Close the rear of a hollow push link in a foundry arm. Its two side walls stand 100 mm apart. Measured along the link from its lower pin, their rear edges run parallel to the link's axis, 60 mm behind it, from a cross tube at 1,075 mm down to 620 mm. The tube is 130 mm square, centred on the axis, with outer corners of 16 mm radius. From there they slope outward, to 129 mm behind the axis at 150 mm. A bearing sleeve of 60 mm radius surrounds the lower pin. The whole link is pressed with up to 140 kN. Twenty links are built each year.

One strip with one bend follows both parts of the edge. Two flat strips would need a cross weld at the knee, just where the force changes direction.

It is S355, 12 mm thick and 100 mm wide, so it fits between the side walls with its outer face along their edges, and two long welds close the box. The bend is only about 8°, on an inside radius of 60 mm. That is five times the thickness, which a press brake forms without cracking the plate.

The upper end meets the cross tube just where the tube's corner begins to round. Only the inner 1 mm of its thickness touches; from there the gap opens to 4.4 mm at the outer face, and the weld must fill it. The lower end stops at 150 mm, well clear of the sleeve, so the sleeve's weld stays within reach. The edges round the strip's two long sides are broken by 0.5 mm before welding. So are the two 100 mm edges across the open lower end: they stay within a hand's reach after welding, and breaking the long sides alone would leave them sharp. The two at the upper end are left sharp, as one meets the cross tube and the weld buries the other.

The model, in CadQuery:

```python
"""Front link back."""

import math
import cadquery as cq

EDGE_BREAK = 0.5  # on the cut edges that a hand meets; small pieces are tumbled instead
STEM_IN = 50
STRIP_T = 12
STEM_HALF = 60
FORK_AT = 1075
STEM_KNEE, STEM_BELLY = (620, STEM_HALF), (110, 135)
KNEE_R = 60
LOW_END = 150

thickness = STRIP_T
width = 2 * STEM_IN

# the bend at the knee
slope = math.atan2(STEM_BELLY[1] - STEM_HALF, STEM_KNEE[0] - STEM_BELLY[0])
trim = KNEE_R * math.tan(slope / 2)
dx, dy = thickness * math.sin(slope), thickness * math.cos(slope)  # across the sloping run

straight_x = STEM_KNEE[0] + trim
bend_x = STEM_KNEE[0] - trim * math.cos(slope)
bend_y = STEM_HALF + trim * math.sin(slope)
end_y = STEM_HALF + (STEM_KNEE[0] - LOW_END) * math.tan(slope)

# The section of a bent strip
piece = (
    cq.Workplane("XY")
    .moveTo(FORK_AT, STEM_HALF)
    .lineTo(straight_x, STEM_HALF)
    .tangentArcPoint((bend_x, bend_y), relative=False)
    .lineTo(LOW_END, end_y)
    .lineTo(LOW_END - dx, end_y - dy)
    .lineTo(bend_x - dx, bend_y - dy)
    .tangentArcPoint((straight_x, STEM_HALF - thickness), relative=False)
    .lineTo(FORK_AT, STEM_HALF - thickness)
    .close()
    .extrude(width)
)

upright = piece.edges("|Z").sort(lambda e: e.Center().x)[:2]  # the open lower end's edges too
result = piece.faces("<Z or >Z").edges().add(upright).chamfer(EDGE_BREAK)
```
